A servo motor needs its pinion: 14,400 rpm running, 6.6 mN m when stalled, in grease. The motor's shaft is 1.5 mm thick and ends 3.25 mm above the motor's face; a fixed pilot round it stands 1.0 mm high.

Using that face as datum, the wheel to be driven lies between 1.56 and 2.56 mm. It is acetal, with 50 teeth, module 0.3, 20° pressure angle and a shift of −0.4. Its axis is 9.0 mm from the shaft. With the pinion already fitted, the motor is pushed up through a fixed hole of 4.58 mm at its narrowest, so everything must pass that. The pinion may not slip, and must run true enough for 0.04 mm of backlash. Make 50,000 a year.

At 9.0 mm centres and module 0.3, a 50-tooth wheel leaves 10 teeth for the pinion. So few teeth would be undercut, so the profile is shifted out by 0.4 module, which removes nearly all of it. The tips come to 3.84 mm and pass the hole with room to spare.

Brass C360 cuts cleanly at this size and runs well against acetal. The blank is turned from bar, reamed, and hobbed on its own bore with a stock hob, so the teeth run true to the shaft.

The bore is 1.48 mm, a press fit of 0.02 on the shaft, with a lead-in at the motor's end. Stall asks for only 6.6 / 0.75 = 8.8 N of grip round the shaft. The wall below the teeth is 0.5 mm.

It is 2.0 mm long, twice the wheel's face. That lengthens the grip and covers the wheel wherever it floats.

The part in FreeCAD (millimetres):

```python
"""Motor pinion, drawn upside down: z = 0 is the end level with the shaft's tip, 3.25 mm above the motor's face, and z runs towards the motor."""

import FreeCAD as App
import Part
from FreeCAD import Vector
from math import acos, cos, pi, radians, sin, tan

MODULE, PINION, ANGLE, SHIFT, ADDENDUM = 0.3, 10, 20, 0.4, 1.0  # a stock hob cuts its pinion
TIP_CLEARANCE, ROOT_RISE = 0.25, 0.4
BACKLASH = 0.04  # mm; half of the backlash is taken from the pinion's teeth, half from the wheel's
PINION_L, PINION_BORE, PINION_BEVEL = 2.0, 1.48, 0.15


def turned(points):
    """A solid of revolution about the z axis, from (radius, z) points."""
    # the seam, on +y, falls in a gap between two teeth
    profile = [Vector(0, r, z) for r, z in points]
    face = Part.Face(Part.makePolygon(profile + profile[:1]))
    return face.revolve(Vector(0, 0, 0), Vector(0, 0, 1), 360)


def polar(r, angle):
    return Vector(r * cos(angle), r * sin(angle), 0)


def tip_radius(teeth, shift):
    return MODULE * (teeth / 2 + ADDENDUM + shift)


def gear_outline(teeth, shift, first):
    """Involute teeth with fully rounded roots; the first tooth points to `first` degrees."""
    alpha, pitch = radians(ANGLE), 2 * pi / teeth
    base, tip = MODULE * teeth / 2 * cos(alpha), tip_radius(teeth, shift)
    root = tip - (2 * ADDENDUM + TIP_CLEARANCE) * MODULE
    foot = max(base, root + ROOT_RISE * MODULE)

    def half_angle(r):
        roll = acos(min(base / r, 1))
        return (pi / 2 + 2 * shift * tan(alpha) - BACKLASH / MODULE / 2) / teeth + tan(alpha) - alpha - tan(roll) + roll

    def flank(at, side):
        curve = Part.BSplineCurve()
        curve.interpolate([polar(r, at + side * half_angle(r)) for r in radii])
        return curve.toShape()

    radii = [foot + (tip - foot) * f for f in (0, 0.1, 0.35, 0.65, 1)]
    edges = []
    for k in range(teeth):
        at, half = radians(first) + k * pitch, half_angle(foot)
        edges += [
            flank(at, -1),
            Part.Arc(polar(tip, at - half_angle(tip)), polar(tip, at), polar(tip, at + half_angle(tip))).toShape(),
            flank(at, 1),
            Part.Arc(polar(foot, at + half), polar(root, at + pitch / 2), polar(foot, at + pitch - half)).toShape(),
        ]
    return Part.Face(Part.Wire(edges))


def tip_bevel(tip, z, size):
    """What a lead-in takes off the ends of teeth that face up at z."""
    return turned([(tip - size, z), (tip + size, z), (tip + size, z - 2 * size)])


def bore(d, z, depth, lead_in):
    """A hole from z down, with a lead-in at its mouth."""
    return turned([(0, z), (d / 2 + lead_in, z), (d / 2, z - lead_in), (d / 2, z - depth), (0, z - depth)])


gear = gear_outline(PINION, SHIFT, 0).extrude(Vector(0, 0, PINION_L))
gear = gear.cut(tip_bevel(tip_radius(PINION, SHIFT), PINION_L, PINION_BEVEL))
gear = gear.cut(bore(PINION_BORE, PINION_L, PINION_L, PINION_BEVEL))

result = gear
Part.show(result)
```
